- Closes the battery bay of a mobile robot from below; the battery comes out downward on it.
- Datum: centre of the bay's opening, on the underside of the floor pan, 26 mm above the ground.
- Opening: 132 mm across, 194 mm fore and aft.
- The pan has six M4 threads, 74 mm either side, at 0 and 70 mm fore and aft.
- Battery: 120 × 150 × 72 mm, 2.6 kg, centred. Count on five times its weight in knocks.
- A strap over the battery has feet with 4.5 mm holes 18 mm either side, 88 mm fore and aft.
- Nothing may hang lower than 20 mm above the ground.
- Indoors, with spray from wheels. 2,000 a year.

Only 6 mm is free under the pan, so a flat plate beats a tray. In 2 mm S235 with button-head M4 screws, 2.2 mm high, the lowest point is 21.8 mm above the ground.

Knocks of 2.6 × 9.81 × 5 = 128 N at mid-span, across the 148 mm between the screw rows, give 128 × 148 / 4 = 4.7 N m. The plate's section modulus is 202 × 2² / 6 = 135 mm³, so the stress is 35 MPa and no stiffening bends are needed.

The plate is 162 × 202 mm with 8 mm corners: it overlaps the opening by 15 mm at the sides, where the screws are, and by 4 mm at the ends. Four 4 mm holes take pressed-in studs for the strap, so the battery is strapped down on the bench. It is laser-cut, its edges are tumbled because hands hold it, and it is powder-coated against spray.

The part in OpenSCAD (millimetres):

```openscad
// Battery hatch. The battery comes out downward on it; with it off, the battery's plug, the bumper's screws and the robot's floor sensors are reached through the bay's opening.
// The origin lies on the ground, 26 mm below the brief's datum; z points up.

$fn = 96;

SIDES = [1, -1];

// Each point and its twin on the other side of the robot.
function pairs(points) = [for (p = points, side = SIDES) [side * p[0], p[1]]];

function grid(xs, ys) = [for (y = ys, x = xs) [x, y]];

SHEET = 2;
PAN_Z = 26;
HATCH = [162, 202];
HATCH_R = 8;
HATCH_BOLTS = grid([74, -74], [-70, 0, 70]);
STRAP_BOLTS = pairs([[18, -88], [18, 88]]);

module rounded_rectangle(size, r) {
    offset(r = r)
        square([size[0] - 2 * r, size[1] - 2 * r], center = true);
}

module holes(points, d) {
    for (p = points)
        translate(p)
            circle(d = d);
}

module hatch() {
    translate([0, 0, PAN_Z - SHEET])
        linear_extrude(height = SHEET)
            difference() {
                rounded_rectangle(HATCH, HATCH_R);
                holes(HATCH_BOLTS, 4.5);
                holes(STRAP_BOLTS, 4);
            }
}

hatch();
```
